We need a support that holds the mains inlet of a benchtop laboratory machine on its base, so that the rear cover can lift off over it. We build 120 a year.

Take the datum on the base's top, below the inlet's centre, in the plane where the inlet's flange seats.
- The inlet's centre is 68 mm up. Its flange is 48 wide x 56 high, its body 28 x 48 and 38 deep towards the inside, with M3 screws 20 either side of centre.
- The base has two M4 threads, 12 either side of centre and 18 towards the inside.
- The rear cover's inner face is 0.5 behind the seat plane.
- Folded edges leave 25 either side of centre. Earth terminals begin 35 towards the inside.

Plugging and unplugging the cord gives 60 N either way. The air inside is dry.

The inlet has to stand 68 mm above two screws and take 60 N, so an angle is enough. It is laser-cut from 4 mm 5052, which bends without cracking and is thick enough to tap M3 directly. No nuts are then needed behind the flange.

The upright is 48 wide, like the flange, and 102 high. Its window is 28.6 x 48.6, which leaves 0.3 round the body and 9.7 of metal on each side for the threads. The foot turns towards the inside, because the cover lies 0.5 behind, and ends 28 from the seat plane.

At the foot's screw line, 60 N x 66 mm bends a section 39 x 4 with 38 MPa, which is low for this alloy. Each M4 screw sees 60 x 68 / (2 x 10) = 204 N. The M3 holes are tapped in a jig after bending.

The model, in FreeCAD:

```python
"""Inlet bracket. x is measured from the machine's side wall, so the brief's datum lies at x = 45.5, y = 0, z = 0; the inside is towards -y."""

import FreeCAD as App
import Part
from FreeCAD import Vector
import math

FOOT_H = 23
BASE_T = 12
DECK = FOOT_H + BASE_T
INLET = (45.5, 103)
INLET_SCREWS = (-20, 20)
INLET_FLANGE = (48, 56)
INLET_BODY = (28, 48)
PANEL_T = 4
CLEAR = {2: 2.4, 2.5: 2.9, 3: 3.4, 4: 4.5, 5: 5.5, 6: 6.6}
WAY = {"-y": Vector(0, -1, 0), "-z": Vector(0, 0, -1)}


def holes(d, way, points, depth):
    """Holes that enter the face at points and run along way."""
    return [Part.makeCylinder(d / 2, depth, p, WAY[way]) for p in points]


INLET_FEET = [(INLET[0] + x, -18) for x in (-12, 12)]
INLET_BRACKET = dict(
    feet=holes(CLEAR[4], "-z", [Vector(x, y, PANEL_T) for x, y in INLET_FEET], PANEL_T),
    inlet=holes(3, "-y", [Vector(INLET[0] + x, 0, INLET[1] - DECK) for x in INLET_SCREWS], PANEL_T))


def span(size, middle=0.0):
    return (middle - size / 2, middle + size / 2)


def rectangle(u, v, r):
    """A window through the panel, with its corners rounded."""
    box = Part.makeBox(u[1] - u[0], PANEL_T, v[1] - v[0], Vector(u[0], -PANEL_T, v[0]))
    corners = [e for e in box.Edges if abs(e.Length - PANEL_T) < 1e-6]
    return box.makeFillet(r, corners)


def make_panel(x, height, table, window):
    """It is screwed to the base, and comes out through the back with all that it carries."""
    b = 2 * PANEL_T

    def at(y, z):
        return Vector(x[0], y, z)

    def bend(r):
        """A right-angle bend in sheet, from the panel down to the foot."""
        m = r * math.sqrt(0.5)
        return Part.Arc(at(-b + r, b), at(-b + m, b - m), at(-b, b - r)).toShape()

    profile = Part.Wire([
        Part.makePolygon([at(-b, 0), at(-28, 0), at(-28, PANEL_T), at(-b, PANEL_T)]),
        bend(PANEL_T),
        Part.makePolygon([at(-PANEL_T, b), at(-PANEL_T, height), at(0, height), at(0, b)]),
        bend(b),
    ])
    part = Part.Face(profile).extrude(Vector(x[1] - x[0], 0, 0))

    top = [e for e in part.Edges
           if abs(e.CenterOfMass.z - height) < 1e-6 and abs(e.Length - PANEL_T) < 1e-6]
    part = part.makeFillet(5, top)
    foot = [e for e in part.Edges
            if abs(e.CenterOfMass.y + 28) < 1e-6 and abs(e.Length - PANEL_T) < 1e-6]
    part = part.makeFillet(4, foot)

    return part.cut([window] + table["feet"] + table["inlet"])


z = INLET[1] - DECK

result = make_panel(
    span(INLET_FLANGE[0], INLET[0]),
    z + INLET_FLANGE[1] / 2 + 6,
    INLET_BRACKET,
    rectangle(span(INLET_BODY[0] + 0.6, INLET[0]), span(INLET_BODY[1] + 0.6, z), 1))
Part.show(result)
```
